On a binocular microscope this part closes the top of the right head half and holds the right eyepiece.

- Head half: flat top, about 55 x 49 mm, open inside. Two M3 threads, 42 mm apart, take pan-head screws with heads 5.6 mm wide and 2.4 mm high. The midpoint between them lies 2 mm outwards of the eyepiece axis.
- Alignment: before the screws are tightened, the fitter must be able to shift the eyepiece by 0.6 mm in every direction, so that both eyes see one image.
- Eyepiece: standard 23.2 mm fit. Its barrel is 23.15 mm wide and 20 mm long, and its 32 mm shoulder must rest 40 mm above the half's top. It weighs about 0.1 kg and is changed by hand.
- Hinge cap: 38 mm across, 44 mm from 9.5 mm up, its axis 33.2 mm inwards and 22.4 mm backwards of the eyepiece axis. It turns and must never be touched.
- Ethanol is used for cleaning.
- Volume: 2,000 a year.

A thin plate with a tall tube on it would waste most of a solid block, so at this volume I die-cast it in A380, bore it and paint it. The bore and the screw pockets are plugged for painting: a film of only 0.05 mm would bring the bore down to 23.1 mm, and the 23.15 mm barrel would no longer go in.

The plate is 6 mm thick and stays 1.2 mm inside the half's outline. The tube rises to 40 mm, where the eyepiece's shoulder rests. Outside it tapers from 31 to 30.2 mm so that it leaves the die. Inside, the cored hole is 22.4 mm at the foot and narrower above, which leaves at least 0.4 mm a side for boring to 23.2 mm. At the top the wall is then 3.5 mm.

For alignment, the M3 screws pass through 4.2 mm holes, and their 5.6 mm heads lie in 6.8 mm pockets. Both leave 0.6 mm each way. The pockets end 3.6 mm above the half, so the heads finish level with the plate.

A round cut-out keeps clear of the hinge cap. Its radius is 20.5 mm at the plate's top, and the gap is 1.19 mm at its narrowest. With a radius of 20 mm the gap would be 0.69 mm, and a straight shift of 0.6 mm would leave only 0.09 mm, which paint and casting tolerance can use up. The screw holes also let the plate twist by about 1 degree as it shifts, and its corner can then move 0.78 mm towards the cap. The smaller cut-out would touch it; this one still leaves 0.41 mm, enough for 0.05 mm of paint and a casting tolerance of about 0.3 mm.

CAD program (CadQuery, mm):

```python
"""Right flange."""

from math import cos, radians, sin, tan
import cadquery as cq

KNUCKLE_R = 19
SWING_R = 40
SWING = 56
EYE_X, EYE_Y, EYE_BORE = SWING_R * sin(radians(SWING)), -SWING_R * cos(radians(SWING)), 23.2
LEMON_SHIFT = 2
FLANGE_T = 6
FLANGE_PITCH = 42
EYE_SEAT = 40


def lemon(inset):
    """The outline of a head half: two arcs between flat ends."""
    return (
        cq.Sketch()
        .rect(55 - 2 * inset, 60)
        .push([(0, 10)])
        .circle(34.5 - inset, mode="i")
        .reset()
        .push([(0, -10)])
        .circle(34.5 - inset, mode="i")
        .reset()
        .vertices()
        .fillet(5.5 - inset)
        .reset()
    )


flange = (
    cq.Workplane("XY", origin=(LEMON_SHIFT, 0, 0))
    .placeSketch(lemon(1.2))
    .extrude(FLANGE_T, taper=3)
    .faces(">Z")
    .edges()
    .fillet(1)
)

knuckle = cq.Workplane(
    obj=cq.Solid.makeCone(
        KNUCKLE_R + 1.5 - FLANGE_T * tan(radians(3)),
        KNUCKLE_R + 1.5,  # clears the hinge cap even when the flange shifts and twists
        FLANGE_T,
        pnt=cq.Vector(-EYE_X, -EYE_Y, 0),
    )
)

tube = (
    cq.Workplane("XZ")
    .polyline(
        [
            (0, FLANGE_T),
            (33 / 2, FLANGE_T),
            (31 / 2, FLANGE_T + 1),
            (30.2 / 2, EYE_SEAT),
            (0, EYE_SEAT),
        ]
    )
    .close()
    .revolve(360, (0, 0, 0), (0, 1, 0))
)

result = (
    flange.cut(knuckle)
    .union(tube)
    .copyWorkplane(cq.Workplane("XY", origin=(0, 0, EYE_SEAT)))
    .pushPoints([(0, 0)])
    .hole(EYE_BORE)  # 23.2 eyepiece fit
    .copyWorkplane(cq.Workplane("XY", origin=(LEMON_SHIFT, 0, FLANGE_T + 1)))
    .pushPoints([(FLANGE_PITCH / 2, 0), (-FLANGE_PITCH / 2, 0)])
    .cboreHole(4.2, 6.8, 3.4)  # the flange shifts 0.6 each way to collimate the head
)
```
